Where a motor's power lead enters, water must stay out both under the plastic outlet and along the jacket. One part should do both.

Datum: the point on the motor's flat side midway between two screws, 8.7 mm to the left and right. "Forward" is the way the lead leaves. The outlet covers 22.6 mm lengthwise and 24 across. At the screws it leaves a 1.4 mm gap above the side, 22 mm wide between two skirts; 5.6 mm stops pass through there. The side is made up of two drafted castings. It falls away toward the rear, so that the gap is 1.63 mm at the outlet's rear edge. The castings' joint, closed with sealant, crosses the side 4.5 mm forward with a step of 0.13 mm. A window in the side, 17 wide and 4.4 long, is centred 7.6 mm back.

The 6.3 mm jacket runs 4.9 mm above the side. A crimped ring, 7.6 x 2.5, slides forward from the window to a fork that spans 3.2 to 5.0 at its root, tapers by 2° a face toward the motor and takes any pull. Beyond it the outlet has a hollow up to 9.3, its ceiling 10.35 mm above the side, 20 mm wide at the foot with sides that slope in to 14.4 at the top, and a 7.5 mm notch in its end wall. The body may reach 90 °C. 20,000 a year.

The pull on the lead is taken elsewhere, so this part only has to be squeezed in the right places. It is pressed from nitrile rubber, with a pin that draws out of the lead's hole.

The flat part is 1.8 mm thick and is closed to 1.4 mm at the screws, a squeeze of 22 %. At the rear edge it is closed only to 1.63 mm, or 9 %, which is its weakest place. Moulded rubber can come out 0.15 mm thin, which would leave almost no squeeze there, so as drawn the part does not surely keep water out. Its underside must follow the side's fall behind the screws, which makes it 2.0 mm thick at the rear edge; closed to 1.63 mm, it is then squeezed by 18 %. Where it crosses the castings' joint, it is squeezed by more than twice the step. It has openings for the window and for the two stops, which also place it.

A block rises from its front end and fills the hollow round the jacket. It is 0.4 mm larger than the hollow at the walls. Its rear face follows the fork's taper with 0.04 mm of play, which the squeeze at the end wall takes up. Screwing the outlet down therefore presses it onto the jacket, whose 6.3 mm hole has no play. A tongue fills most of the notch in the end wall, 0.1 mm oversize at its edges.

The ring hangs lower than the top of the flat part. A 7.7 mm channel from window to fork gives it a free path and still leaves 1.25 mm of rubber beneath.

The model, in FreeCAD:

```python
"""Power grommet. A flat seal under the outlet, and a block that the outlet presses round the jacket. The clamp ring slides to its seat along a channel.

The origin is at the outlet's foot, 0.55 above the motor's side; x runs forward and z away from the motor."""

import math
import FreeCAD as App
import Part
from FreeCAD import Vector

CORE_DRAFT = 2
WINDOW_L = 17
WINDOW_W = 4.4
WINDOW_Z = 23.4
OUTLET_W, OUTLET_SCREW_Y = 24, 8.7
POWER_Z = 31
POWER_L, POWER_H, POWER_WALL, POWER_DRAFT = 22.6, 11.8, 2, 3
POWER_SLOPE, POWER_FLANK = ((-11, 5.8), (-1.8, POWER_H)), ((11.9, 2.5), (8.6, POWER_H))
POWER_CABLE_H = 4.35
POWER_SKIRT = 1
POWER_STOP_D = 5.6
POWER_GASKET_T, POWER_SEAL_Z = 1.8, -0.75  # free thickness, 1.4 as fitted
POWER_BUSH_X, POWER_FORK_T = 5, 1.8  # the lead's clamp ring bears on the fork
CABLE_D = 6.3
CLAMP_RING_L = 2.5
CLAMP_SEAT_D = 7.7


def lean(height, angle):
    return height * math.tan(math.radians(angle))


OUTLET_SCREWS = [(0, -OUTLET_SCREW_Y), (0, OUTLET_SCREW_Y)]


def half_space(point, normal, offset=0):
    """A large box on the normal's side of a plane."""
    normal = Vector(*normal).normalize()
    place = App.Placement(Vector(*point) + normal * offset, App.Rotation(Vector(0, 0, 1), normal))
    return Part.makeBox(100, 100, 100, Vector(-50, -50, 0)).transformed(place.toMatrix())


def rounded_plate(length, width, r, x=0):
    """A plate as thick as the seal, at its height, with rounded corners."""
    plate = Part.makeBox(length, width, POWER_GASKET_T, Vector(x - length / 2, -width / 2, POWER_SEAL_Z))
    return plate.makeFillet(r, [e for e in plate.Edges if e.BoundBox.ZLength > POWER_GASKET_T / 2])


def rectangle(length, width, z):
    x, y = length / 2, width / 2
    return Part.makePolygon([Vector(-x, -y, z), Vector(x, -y, z), Vector(x, y, z), Vector(-x, y, z), Vector(-x, -y, z)])


def power_block(inset):
    """The power outlet's outside, or with an inset its inside. x runs forward."""
    ((x0, h0), (x1, h1)), ((y0, g0), (y1, g1)) = POWER_SLOPE, POWER_FLANK
    slopes = [((x0, 0, h0), (h0 - h1, 0, x1 - x0)), *[((0, hand * y0, g0), (0, hand * (g1 - g0), y0 - y1)) for hand in (1, -1)]]
    length, width, height = POWER_L - 2 * inset, OUTLET_W - 2 * inset, POWER_H - inset
    draft = 2 * lean(height, POWER_DRAFT)
    block = Part.makeLoft([rectangle(length, width, 0), rectangle(length - draft, width - draft, height)], True, True)
    for point, normal in slopes:
        block = block.cut(half_space(point, normal, -inset))
    return block.makeFillet(0.8 if inset else 1.6, [e for e in block.Edges if e.CenterOfMass.z > 0.1])


def cable_slot(r, x=POWER_L / 2 - POWER_WALL - 1):
    """The outline of the notch in the power outlet's end wall, for the tongue that fills it."""
    sides = Part.makePolygon([
        Vector(x, -r, POWER_CABLE_H),
        Vector(x, -r - 0.15, 0),
        Vector(x, r + 0.15, 0),
        Vector(x, r, POWER_CABLE_H),
    ])
    arc = Part.Arc(Vector(x, r, POWER_CABLE_H), Vector(x, 0, POWER_CABLE_H + r), Vector(x, -r, POWER_CABLE_H))
    return Part.Face(Part.Wire(sides.Edges + [arc.toShape()]))


POWER_FORK_X = POWER_BUSH_X - POWER_FORK_T
POWER_RING_X = POWER_FORK_X - CLAMP_RING_L

window = WINDOW_Z - POWER_Z

part = rounded_plate(POWER_L + 0.2, OUTLET_W - 2 * POWER_SKIRT - 0.3, 1.5)
for x, y in OUTLET_SCREWS:
    part = part.cut(Part.makeCylinder(POWER_STOP_D / 2 + 0.1, POWER_GASKET_T + 2, Vector(x, y, POWER_SEAL_Z - 1)))
part = part.cut(rounded_plate(WINDOW_W, WINDOW_L - 0.6, 1.5, window + 0.3))

block = power_block(POWER_WALL - 0.4)
block = block.common(half_space((POWER_BUSH_X - 0.3, 0, 0), (1, 0, -lean(1, CORE_DRAFT))))
part = part.fuse(block).removeSplitter()
tongue = cable_slot(CABLE_D / 2 + 0.7).extrude(Vector(POWER_WALL + 0.5, 0, 0))
part = part.fuse(tongue).removeSplitter()

for x, d, length in ((POWER_RING_X, CABLE_D, POWER_L), (window, CLAMP_SEAT_D, POWER_FORK_X - window)):
    part = part.cut(Part.makeCylinder(d / 2, length, Vector(x, 0, POWER_CABLE_H), Vector(1, 0, 0)))

result = part.removeSplitter()
Part.show(result)
```
